This ring is what a poppet closes on to hold up a load of 800 kg with the power off. There are two in each actuator, 12,000 a year.

- Housing: aluminium, bore 11 mm, with a shoulder where it narrows to 9 mm. The 11 mm bore is 4 mm deep. With the pilot at rest, the pin's tip stands 2.5 mm above the shoulder and must clear the shut poppet; a stop halts the open poppet with its nose 4.5 mm above the shoulder.
- Poppet: a hardened 90° cone, from 2.5 to 7.9 mm across, pressed on by up to 10 MPa of oil.
- Opening: a 9 mm pilot piston pushes the poppet off through the ring with a 2.8 mm pin. It must manage this with 3 MPa or less against 10 MPa.
- Flow when open: 36 cm³/s round the pin, at no more than 5 m/s.
- The ring must not move or leak round its outside.

The hole's diameter is squeezed from both sides. At 4.5 mm the pilot needs 10·(4.5/9)² = 2.5 MPa; a 5 mm hole would take it past 3. Round the 2.8 mm pin it leaves 9.7 mm², so the oil runs at 3.7 m/s; a 4 mm hole would give 5.6.

The poppet closes on the hole's plain edge. A line contact seals well, and the cone finds its own centre there. Facing that side and reaming the hole keep the edge clean. C45 stands the blows better than the aluminium round it.

The outside is ground to 11.03 mm for a press fit, with a lead-in at the foot. Load pressure then pushes the ring onto its shoulder: 950 N over about 25 mm² is 39 MPa, which cast aluminium bears. It is 4 mm high. The shut poppet's nose dips 1 mm into the hole, so it clears the resting pin by 0.5 mm and can lift 1.5 mm before its stop.

The part in build123d (millimetres):

```python
"""Valve seat."""

from build123d import *

SEAT_BORE = 11
SEAT_H = 4
ORIFICE = 4.5
SEAT_D = SEAT_BORE + 0.03  # ground; the load presses it onto its shoulder
SEAT_OUTSIDE = [(SEAT_BORE - 0.4, 0), (SEAT_D, 0.6), (SEAT_D, SEAT_H)]


def half_section(outline, plane=Plane.XZ):
    """The face between an outline's points, to revolve about the plane's upright axis."""
    with BuildSketch(plane) as section:
        Polygon(*[(p[0] / 2, p[1]) for p in outline], align=None)
        for d, z, r in (p for p in outline if len(p) == 3):
            fillet(section.vertices().sort_by_distance((d / 2, z, 0))[0], r)
    return section.sketch.faces()[0] if plane is Plane.XY else section.sketch


with BuildPart() as seat:
    revolve(half_section([(ORIFICE, 0), *SEAT_OUTSIDE, (ORIFICE, SEAT_H)]), axis=Axis.Z)

result = seat.part
```
